The job is the lamination for a rotor core 176 mm long, turning at 4500 rpm. 6,000 rotors a year.

- It is pressed on a plain steel shaft seat of 40.08 mm and passes on up to 90 N m.
- Eight magnets sit round it, evenly spaced. Each is 28 mm wide with a flat back, 4 mm thick in the middle and 1.6 mm at the edges, and its crown lies on a diameter of 84 mm.
- The magnets are glued, and a bandage wound over them at 84 mm holds them outward. They need locating sideways.
- The core is built in four equal lengths, each turned 1.25° from the last.
- The field in the core is nearly steady.
- Low mass and inertia are wanted, as the axis starts and stops often.

A steady field makes little loss, so 0.5 mm M400-50A is good enough, and 352 sheets fill the length. A progressive die makes the two million a year.

A 4 mm magnet under an 84 mm crown puts the flats 38 mm from the axis. Each flat is 28.2 mm wide, 0.2 mm more than the magnet. Between the flats the 82.4 mm outside leaves low ribs about 3 mm wide and 0.7 mm high. They locate the magnets sideways and stay below the bandage.

Eight 10 mm holes lighten the core by about 0.85 kg. They lie under the middles of the magnets, where the flux parts to both sides and little crosses. 4 mm of steel remains between each hole and the flat, and as much to the bore.

The 40 mm bore grips the shaft by 0.08 mm, so no key is needed, and each length can be turned to its own angle.

The part in FreeCAD (millimetres):

```python
"""Rotor sheet."""

import FreeCAD as App
import Part
from FreeCAD import Vector

ROTOR_SHEET_T = 0.5
CORE_SEAT_D = 40
POLES = 8
CORE_D, MAGNET_SEAT, CORE_HOLE_D, CORE_HOLE_R = 82.4, 38, 10, 29
MAGNET_W = 28
MAGNET_PLAY = 0.2


def magnet_seat_points():
    half = (MAGNET_W + MAGNET_PLAY) / 2
    return [(MAGNET_SEAT, -half), (CORE_D / 2 + 1, -half), (CORE_D / 2 + 1, half), (MAGNET_SEAT, half)]


points = [Vector(x, y, 0) for x, y in magnet_seat_points()]
magnet_seat = Part.Face(Part.makePolygon(points + points[:1])).extrude(Vector(0, 0, ROTOR_SHEET_T))
core_hole = Part.makeCylinder(CORE_HOLE_D / 2, ROTOR_SHEET_T, Vector(CORE_HOLE_R, 0, 0))

cuts = [Part.makeCylinder(CORE_SEAT_D / 2, ROTOR_SHEET_T)]
for i in range(POLES):
    angle = i * 360 / POLES
    cuts.append(magnet_seat.rotated(Vector(0, 0, 0), Vector(0, 0, 1), angle))
    cuts.append(core_hole.rotated(Vector(0, 0, 0), Vector(0, 0, 1), angle))

sheet = Part.makeCylinder(CORE_D / 2, ROTOR_SHEET_T).cut(cuts)

result = sheet
Part.show(result)
```
